- Carries a small air valve on the side of a robot's elbow.
- Datum: centre of the plate, x along the arm.
- Elbow housing: a flat milled pad with four M6 threads at (±58, ±38).
- Valve: 260 g, body 44 × 76 mm and 26 mm high, held by two M4 × 30 screws at (0, ±30).
- A neighbouring cover begins at x = 71.
- The valve must come off without disturbing the housing's threads.
- Motion: rides on the arm, so it is shaken at every stop.
- Dust, no oil.
- 600 a year.

The two hole patterns differ, so a flat plate between them is enough. At 260 g the valve hardly loads it, and aluminium sheet needs no paint. It is cut by laser, then tapped.

The thickness follows from the valve's screws. They are 30 mm long and pass through 26 mm of valve, so 4 mm reaches into the plate. A 5 mm sheet takes all of that without the screw ends touching the pad behind. At a pitch of 0.7 mm that is nearly six turns of thread.

The plate is 136 × 100 mm. Its corner holes, 6.6 mm for M6, lie 10 and 12 mm from the edges, and the end at x = 68 stays 3 mm clear of the next cover. The corners are rounded by 10 mm. A worn M4 thread costs a plate and not a housing.

The model, in CadQuery:

```python
"""Valve plate."""

import cadquery as cq

CLEARANCE = {4: 4.5, 5: 5.5, 6: 6.6, 8: 9, 10: 11, 12: 13.5, 16: 17.5, 20: 22}
VALVE_PLATE = (136, 100, 5)

VALVE_PLATE_SCREWS = (116, 76)
VALVE_SCREWS = [(0, 30), (0, -30)]

plate = (
    cq.Workplane("XY")
    .box(*VALVE_PLATE, centered=(True, True, False))
    .edges("|Z")
    .fillet(10)
    .faces(">Z")
    .workplane(origin=(0, 0, VALVE_PLATE[2]))
    .rect(*VALVE_PLATE_SCREWS, forConstruction=True)
    .vertices()
    .hole(CLEARANCE[6])
    .faces(">Z")
    .workplane(origin=(0, 0, VALVE_PLATE[2]))
    .pushPoints(VALVE_SCREWS)
    .hole(4)
)

result = plate
```
